Operators need the rover's main switch and three status lamps facing forward, under the solar deck. Design the panel for them; two a year.

x runs forward, y left and z up. Two M3 posts end at y 44.9, at x 112 and 128, both at z 305. The deck's underside is at z 319. The moving front fork keeps to y below 38 here, and the space to the left of the posts is free up to y 110.

The switch is a toggle. It has an M12 bush, a lever that ends 26 mm ahead of its body, and a body 28 mm wide and 16 high, 22 deep behind the panel. The lamps are 5 mm. The solar deck's plug, 20 x 10 x 5.2 mm, also needs a place beside the fork where it can be pulled by hand. A thumb pushes the switch with up to 20 N. Dusty, in sunlight.

The posts face sideways and the switch must face forward, so the panel is an L: one leg along the fork's side, one across. I cut it from 2.28 mm sheet of 5052 and bend it once, with an inside radius of 3 mm, as sheet so thick could crack in a tighter bend. Black paint makes the lamps easier to read in sunlight.

It is 24 mm high and centred on z 305, which leaves 2 mm to the deck and room for the 16 mm switch body. The front face is at x 187 and runs out to y 104. The switch sits at y 84 in a 12.2 mm hole. The lamps sit in 5.2 mm holes at y 55 and 65, clear of its body. The nearest begin 2.2 mm from the bend, so the lamp holes are drilled after bending, to stay round.

A 20 N push straight back bends the face most where two lamp holes lie one above the other. The lever there is 29 mm and 13.6 mm of width is left, so the stress is about 49 MPa. The sheet yields near 190.

The switch's lever swings along the width of its body, though, and 20 N sideways at its tip bends the long leg at the front post. The lever arm there is 82.7 mm and 20.6 mm of width is left beside the screw hole, so the stress is about 93 MPa. In 1.52 mm sheet it would be about 210 MPa, and the panel could stay bent. That push sets the sheet's thickness.

The long leg stays plain between the posts and the bend, and the plug is bonded there.

CAD program (CadQuery, mm):

```python
"""Switch panel. Drawn lying: its z is the rover's y, and its y runs down from the rover's z 305."""

import cadquery as cq

PLATE = 6.35
SHEET = 2.28  # for a sideways push on the switch's lever
CLEAR = {2: 2.4, 2.5: 2.9, 3: 3.4, 4: 4.5}
ROOT_Y = 11.7
PANEL_X = (106, 187)
PANEL_END = 104
PANEL_H = 24
PANEL_POST = 30
PANEL_Y, PANEL_SCREWS = ROOT_Y + PLATE / 2 + PANEL_POST, (112, 128)
SWITCH_Y, SWITCH_BUSH, LAMP_D, LAMPS = 84, 12, 5, [(55, -5.5), (55, 5.5), (65, 0)]  # battery on, drives armed, sun on the deck
BEND = 3  # inside radius of the fold

# The folded sheet
panel = (
    cq.Workplane("XZ")
    .polyline([
        (PANEL_X[0], PANEL_Y),
        (PANEL_X[1], PANEL_Y),
        (PANEL_X[1], PANEL_END),
        (PANEL_X[1] - SHEET, PANEL_END),
        (PANEL_X[1] - SHEET, PANEL_Y + SHEET),
        (PANEL_X[0], PANEL_Y + SHEET),
    ])
    .close()
    .extrude(PANEL_H / 2, both=True)
)
panel = panel.edges(cq.selectors.NearestToPointSelector((PANEL_X[1] - SHEET, 0, PANEL_Y + SHEET))).fillet(BEND)
panel = panel.edges(cq.selectors.NearestToPointSelector((PANEL_X[1], 0, PANEL_Y))).fillet(BEND + SHEET)

screws = (
    cq.Workplane("XY", origin=(0, 0, PANEL_Y))
    .pushPoints([(x, 0) for x in PANEL_SCREWS])
    .circle(CLEAR[3] / 2)
    .extrude(SHEET)
)
face = cq.Workplane("YZ", origin=(PANEL_X[1], 0, 0))
switch = face.center(0, SWITCH_Y).circle((SWITCH_BUSH + 0.2) / 2).extrude(-SHEET)
lamps = (
    cq.Workplane("YZ", origin=(PANEL_X[1], 0, 0))
    .pushPoints([(-z, y) for y, z in LAMPS])
    .circle((LAMP_D + 0.2) / 2)
    .extrude(-SHEET)
)  # after bending

result = panel.cut(screws).cut(switch).cut(lamps)
```
